This part joins a rubber tyre to the gearmotor of a 0.6 kg classroom car. Positions are in mm from the tyre's middle plane.

- Shaft: 5.4 diameter with two flats 3.7 apart, from 13.8 inboard to its end at 5.4 inboard. The end has a 1.8 pilot hole, 7 deep.
- Surroundings: the shaft passes an 11 mm hole in a fixed wall, whose outer face is 12.4 inboard. A fixed 9 mm collar ends 14.0 inboard.
- Tyre: a groove of 57.4 diameter and 9 width, centred, between lips that reach in to 55.
- Load: 0.03 N m of torque and 2 N on the tread.
- Pupils bolt add-ons to the outer face: eight M4 places on a 16 mm circle.
- Nothing may stand more than 8 outboard.
- Indoor use; 20,000 a year.

Torque passes through the shaft's flats, so the socket grips them for 8 mm. The pressure at their edges is about 6 × 30/(3.9² × 8) = 1.5 MPa, little for ABS, which also moulds cheaply at this number.

The socket's mouth is 0.18 mm wider than the shaft, and its draft closes almost to size at the bottom. The boss round it is 8.4 mm at its tip. That leaves 1.3 mm all round in the wall's hole and 0.6 mm to the collar. A 2.2 mm tapping screw, sunk in a well from outside, pulls the hub onto the shaft's end through a 1.5 mm floor.

The rim measures 58.6 mm, so the tyre sits stretched by 1.2 mm. The lobed middle stands level with the rim's edge and carries the eight M4 holes. It is cored from behind to 1.5 mm walls. Round the boss the face is 2 mm thick, over a circle of 24 mm, and has no ribs: the sides of 1.2 mm ribs between the holes would be 2.5 mm from the holes' centres, and an M4 nut 7 mm across flats needs 3.5 mm. The boss is 9 mm thick at the face and leaves 8 − 4.5 = 3.5 mm, so a nut seats with one flat against it, at every second hole at a time, since neighbouring holes are only 6.1 mm apart. The face is strong enough without ribs: 2 N sideways on the tread, 32 mm out, are 64 N mm, and the holes leave 16 of the 50 mm round their circle, which bend at about 6 × 64 × 50/(π × 8 × 2² × 16) = 12 MPa, where ABS bears some 40 MPa. The gate is on the rim, where the tyre hides it.

The model, in FreeCAD:

```python
"""Wheel hub."""

import math
import FreeCAD as App
import Part
from FreeCAD import Vector

GRID = 8
M4_CLEAR = 4.3  # ISO 273 fine: every hole and slot that an M4 screw passes
DRAFT, BORE_DRAFT = 1, 0.6  # degrees, on the mouldings' walls and on their core pins
SLIP = 0.18
WHEEL_X = 56.4
RIM_D, RIM_BORE, RIM_W = 58.6, 55, 9
HUB_WALL, WEB_Z = 1.5, -3
HUB_FACE, HUB_FACE_D = 2, 24  # the thicker face round the boss, where the add-ons' nuts seat
PLATEAU_R, LOBES, LOBE_AT, LOBE_R, LOBE_HOLE = 20.5, 8, 17, 7, 8.5
BOSS_D, BOSS_END, WELL_D = 8.6, -13.4, 5  # the socket for the shaft and the well for its screw
TAPPING_CLEAR = 2.4
SHEET = 2
HALF_W = 44
SHAFT_D = 5.4
SHAFT_FLATS = 3.7
SHAFT_OUT = 9
HUB_SEAT = HALF_W - SHEET + SHAFT_OUT - WHEEL_X  # the shaft's end bears here in the wheel's hub


def post(d, z0, z1, draft=0):
    """A round along z; with draft it narrows from z0 to z1."""
    height = abs(z1 - z0)
    base = Vector(0, 0, min(z0, z1))
    if not draft:
        return Part.makeCylinder(d / 2, height, base)
    small = d - 2 * height * math.tan(math.radians(draft))
    if z0 < z1:
        return Part.makeCone(d / 2, small / 2, height, base)
    return Part.makeCone(small / 2, d / 2, height, base)


def polar(shape, radius, count, start=0):
    """Copies of shape, evenly spaced on a circle round z."""
    moved = shape.translated(Vector(radius, 0, 0))
    return [moved.rotated(Vector(0, 0, 0), Vector(0, 0, 1), start + i * 360 / count) for i in range(count)]


def lobed(inset, start, top):
    """The rounds that make up the lobed middle."""
    lobe = post(2 * (LOBE_R - inset), start, top, DRAFT)
    return [post(2 * (PLATEAU_R - inset), start, top, DRAFT)] + polar(lobe, LOBE_AT, LOBES)


half, web_top, lean = RIM_W / 2, WEB_Z + HUB_WALL, math.tan(math.radians(DRAFT))
outside, inside = RIM_D / 2, RIM_BORE / 2
rim = [(0, WEB_Z), (inside, WEB_Z), (inside + 0.1, -half), (outside - 0.1, -half), (outside, WEB_Z),
       (outside - (half - WEB_Z) * lean, half), (inside + (half - web_top) * lean, half), (inside, web_top), (0, web_top)]
profile = Part.Face(Part.makePolygon([Vector(x, 0, z) for x, z in rim + rim[:1]]))
hub = profile.revolve(Vector(0, 0, 0), Vector(0, 0, 1), 360)

# the lobed middle stands level with the rim and is cored from behind
hub = hub.fuse(lobed(0, web_top, half)).removeSplitter()
hub = hub.cut(lobed(HUB_WALL, WEB_Z, half - HUB_WALL)).removeSplitter()

hub = hub.fuse([
    post(BOSS_D + 0.4, half - HUB_WALL, BOSS_END, DRAFT),
    post(HUB_FACE_D, half - HUB_WALL, half - HUB_FACE, DRAFT),  # no ribs here: they would keep the M4 nuts off the face
]).removeSplitter()

hub = hub.cut(polar(post(LOBE_HOLE, half - HUB_WALL, half), LOBE_AT, LOBES))
hub = hub.cut(polar(post(M4_CLEAR, half - HUB_FACE, half), GRID, LOBES, 180 / LOBES))
hub = hub.cut(post(WELL_D + 0.4, half, HUB_SEAT + HUB_WALL, DRAFT))
hub = hub.cut(post(TAPPING_CLEAR, HUB_SEAT, HUB_SEAT + HUB_WALL))

# socket for the TT gearmotor's shaft, 5.4 with flats 3.7 apart, 8 deep, with a lead-in
flat = (SHAFT_FLATS + SLIP) / 2
flat_end = flat - (HUB_SEAT - BOSS_END) * math.tan(math.radians(BORE_DRAFT))
wedge = Part.Face(Part.makePolygon([
    Vector(-SHAFT_D, -flat, BOSS_END),
    Vector(-SHAFT_D, flat, BOSS_END),
    Vector(-SHAFT_D, flat_end, HUB_SEAT),
    Vector(-SHAFT_D, -flat_end, HUB_SEAT),
    Vector(-SHAFT_D, -flat, BOSS_END),
])).extrude(Vector(2 * SHAFT_D, 0, 0))
# the quarter turn puts the cone's seam where the flats cut it away
bore = post(SHAFT_D + SLIP, BOSS_END, HUB_SEAT, BORE_DRAFT).rotated(Vector(0, 0, 0), Vector(0, 0, 1), 90)
hub = hub.cut(bore.common(wedge)).removeSplitter()

# the socket's mouth; the boss's own edge is longer
mouth = [e for e in hub.Edges if e.CenterOfMass.z < BOSS_END + 0.01 and e.Length < SHAFT_D]
hub = hub.makeChamfer(0.4, mouth)

result = hub
Part.show(result)
```
